Three planets in a robot joint roll inside this fixed gear, which also supports the main bearing. Take the barrel's ledge as height zero. The planets have 27 teeth of module 0.5, 20°, stand 11.25 mm off the axis and reach from -4.25 to 3.25 mm; each loads the gear with 400 N at peak, 21.6 N m in all. Above the ledge the barrel's bore is 46 mm, below it 41.9 mm. Four 2 mm pins stand 2.5 mm out of the ledge on a 46 mm circle, at 15° + 90°n. From 3 mm up a cap with a 46 mm bore needs centring, and at 5 mm the bearing's outer ring rests on the gear. Above the planets a 37.5 mm shoulder turns from 3.8 mm up. Where the gear meets the bearing it must stay outside 42 mm, clear of the turning inner ring, and a 34.8 mm plate must pass through the teeth. The need is 3,000 a year.

The pitch radius is 11.25 + 6.75 = 18 mm, which makes 72 teeth. I turn the ring from 42CrMo4 tube at 30 HRC, broach it and grind the outside. It isn't hardened afterwards, since so thin a ring would warp.

The teeth are 0.85 modules high inside the pitch circle instead of one. That clears the planets' root fillets and leaves a 35.15 mm bore for the plate. Below the ledge the ring is 41 mm across, with 1.9 mm of steel behind the roots.

From the ledge up it grows to 45.97 mm. This 5 mm collar fits the barrel, centres the cap and carries the bearing. Four half-round grooves of 2.04 mm slide over the pins, each loaded with 21.6 / (4 × 0.023) = 235 N. A 42 mm recess above the teeth clears the turning parts.

The model, in CadQuery:

```python
"""Output ring gear. Its lower end is at z = 0, so the barrel's ledge is at z = 4.3."""

import math
import cadquery as cq

CLAMP = 0.15  # the cap stands so far off the barrel, so that its screws clamp the main bearing's outer ring
COVER_H, PLATE_H, BARREL_H, CAP_H = 6.5, 5, 35 - CLAMP, 8.2
EDGE = 0.2
LEAD = 0.3
PILOT = 0.03
CAP_LIP = 1.2
MAIN_BEARING = (35, 46, 5)  # crossed rollers: bore, outside, width
SHOULDER_H = 1.2
PRESSURE_ANGLE = 20
OUT_MODULE = 0.5
OUT_RING = 72
OUT_FACE = 7.5
RING_ADDENDUM = 0.85  # modules: shortened to clear the planets' root fillets
OUT_RING_FACETS = 4  # on each flank of the output ring's broach
WASHER, END_PLAY = (4.05, 8, 0.5), 0.1  # DIN 988
OUT_RING_D, OUT_RING_SEAT_H, RING_PINS, RING_PIN_GROOVE = 41, 3, range(15, 375, 90), 2.04
OUT_RING_BORE = OUT_MODULE * (OUT_RING - 2 * RING_ADDENDUM)
WASHER_T = WASHER[2]
OUT_BAY_H = OUT_FACE + 2 * WASHER_T + END_PLAY
PLATE_Z = COVER_H
BARREL_Z = PLATE_Z + PLATE_H
CAP_Z = BARREL_Z + BARREL_H + CLAMP
RETAINER_Z = CAP_Z + CAP_H - CAP_LIP
MAIN_BEARING_Z = RETAINER_Z - MAIN_BEARING[2]
FLANGE_Z = MAIN_BEARING_Z - SHOULDER_H - OUT_BAY_H
OUT_RING_Z = FLANGE_Z + WASHER_T
RACE_GAP_D = 42  # what clamps the outer ring stays outside this
OUT_RING_H, OUT_RING_FACE = MAIN_BEARING_Z - OUT_RING_Z, OUT_FACE + END_PLAY
OUT_RING_SEAT = CAP_Z - OUT_RING_SEAT_H - OUT_RING_Z  # from here up it fits the barrel and centres the cap
OUTPUT_RING = ([(OUT_RING_D, 0, LEAD), (OUT_RING_D, OUT_RING_SEAT, 0.6), (MAIN_BEARING[1] - PILOT, OUT_RING_SEAT, LEAD), (MAIN_BEARING[1] - PILOT, OUT_RING_H, LEAD)],
               [(OUT_RING_BORE, 0, EDGE), (OUT_RING_BORE, OUT_RING_FACE, EDGE), (RACE_GAP_D, OUT_RING_FACE, 0.8), (RACE_GAP_D, OUT_RING_H)])


def polar(radius, angle):
    return radius * math.cos(math.radians(angle)), radius * math.sin(math.radians(angle))


def section(outside, inside):
    """The outline of a turned shape as (radius, height), with the chamfers drawn out."""
    corners = [*outside, *inside[::-1]]
    points = [cq.Vector(c[0] / 2, c[1]) for c in corners]
    drawn = []
    for k, (corner, p) in enumerate(zip(corners, points)):
        beside = (points[k - 1], points[(k + 1) % len(points)])
        drawn += [p + (q - p).normalized() * corner[2] for q in beside] if len(corner) > 2 else [p]
    return [(p.x, p.y) for p in drawn]


def flank(module, teeth, shift, backlash, root, tip, steps=4):
    """One flank of the tooth that stands on +x, from root to tip, as (radius, degrees)."""
    alpha = math.radians(PRESSURE_ANGLE)
    base = module * teeth / 2 * math.cos(alpha)
    half = (math.pi / 2 + 2 * shift * math.tan(alpha) - backlash / module) / teeth + math.tan(alpha) - alpha
    first, last = (math.sqrt(max((r / base) ** 2 - 1, 0)) for r in (root, tip))
    rolls = [first + (last - first) * k / steps for k in range(steps + 1)]
    return [(base * math.hypot(1, t), math.degrees(half - t + math.atan(t))) for t in rolls]


def ring_broach(module, teeth, shift=0, facets=2):
    """Corners of the broach that cuts the gaps of an internal gear; a gap lies on +x."""
    side = flank(module, teeth, shift, 0, module * (teeth / 2 + shift - 1), module * (teeth / 2 + shift + 1.25), steps=facets)
    gap = [*[(r, -a) for r, a in side], *side[::-1]]
    return [polar(r, 360 / teeth * k + a) for k in range(teeth) for r, a in gap]


ring = cq.Workplane("XZ").polyline(section(*OUTPUT_RING)).close().revolve(360, (0, 0, 0), (0, 1, 0))

broach = cq.Workplane("XY").polyline(ring_broach(OUT_MODULE, OUT_RING, facets=OUT_RING_FACETS)).close().extrude(OUT_RING_H)

pins = (
    cq.Workplane("XY")
    .pushPoints([polar(MAIN_BEARING[1] / 2, angle) for angle in RING_PINS])
    .circle(RING_PIN_GROOVE / 2)
    .extrude(OUT_RING_H)
)

result = ring.cut(broach).cut(pins)
```
